Some motor shafts have a tapped end, and there this part stops a cam from sliding forward off the shaft under about 75 N of thrust. Let z = 0 be the flat floor of the cam, which has a 6 mm bore with a 0.3 mm chamfer: the shaft's end lies inside the bore at z = 1, an M2.5 x 6 screw with a 4.5 mm head, 2.5 mm high, must enter it by at least 3 mm, and other screw heads begin at z = -4.8. It runs in grease at 3,000 rpm, and 20,000 are made a year.

The washer must rest on the shaft's end and still overlap the cam. It is therefore stepped: a 5.9 mm spigot enters the bore by 1 mm to meet the shaft, and a 10 mm collar stops the cam. Beyond the bore's chamfer the collar still has a 1.7 mm wide face, ample for 75 N.

The collar is 1.5 mm thick. With the spigot that uses 2.5 mm of the screw and leaves 3.5 mm in the shaft. Washer and screw head together reach 4 mm forward, 0.8 mm short of the nearest heads. The hole is 2.9 mm, and a 0.3 mm chamfer leads the spigot in.

C45 bar suits the job: all faces are round, so one turning and facing job makes the piece.

The model, in build123d:

```python
"""End washer. Stops the cam at its depth on the motor's shaft, and is left off a shaft without a tapped end; z = 0 lies on the cam."""

from build123d import *

EDGE = 0.3  # lead-in chamfer
CLEARANCE = {2: 2.2, 2.5: 2.9, 3: 3.4, 4: 4.5}
SHAFT_D = 6  # H7, for the motor's shaft
WASHER_D, WASHER_H, WASHER_SPIGOT_H, WASHER_PLAY = 10, 1.5, 1, 0.1
END_THREAD = 2.5


def half_section(*corners):
    """The sketch of a turned piece, from its (diameter, z) corners."""
    with BuildSketch(Plane.XZ) as section:
        with BuildLine():
            Polyline([(d / 2, z) for d, z in corners], close=True)
        make_face()
    return section.sketch


def rims(builder, *corners):
    """The circular edges at these (diameter, z) corners."""
    circles = builder.edges().filter_by(GeomType.CIRCLE)
    return [e for e in circles for d, z in corners if abs(2 * e.radius - d) + (e.arc_center - (0, 0, z)).length < 0.001]


spigot_d, bore = SHAFT_D - WASHER_PLAY, CLEARANCE[END_THREAD]
with BuildPart() as washer:
    revolve(half_section(
        (bore, -WASHER_H), (WASHER_D, -WASHER_H), (WASHER_D, 0), (spigot_d, 0),
        (spigot_d, WASHER_SPIGOT_H), (bore, WASHER_SPIGOT_H)), Axis.Z)
    chamfer(rims(washer, (spigot_d, WASHER_SPIGOT_H)), EDGE)

result = washer.part
```
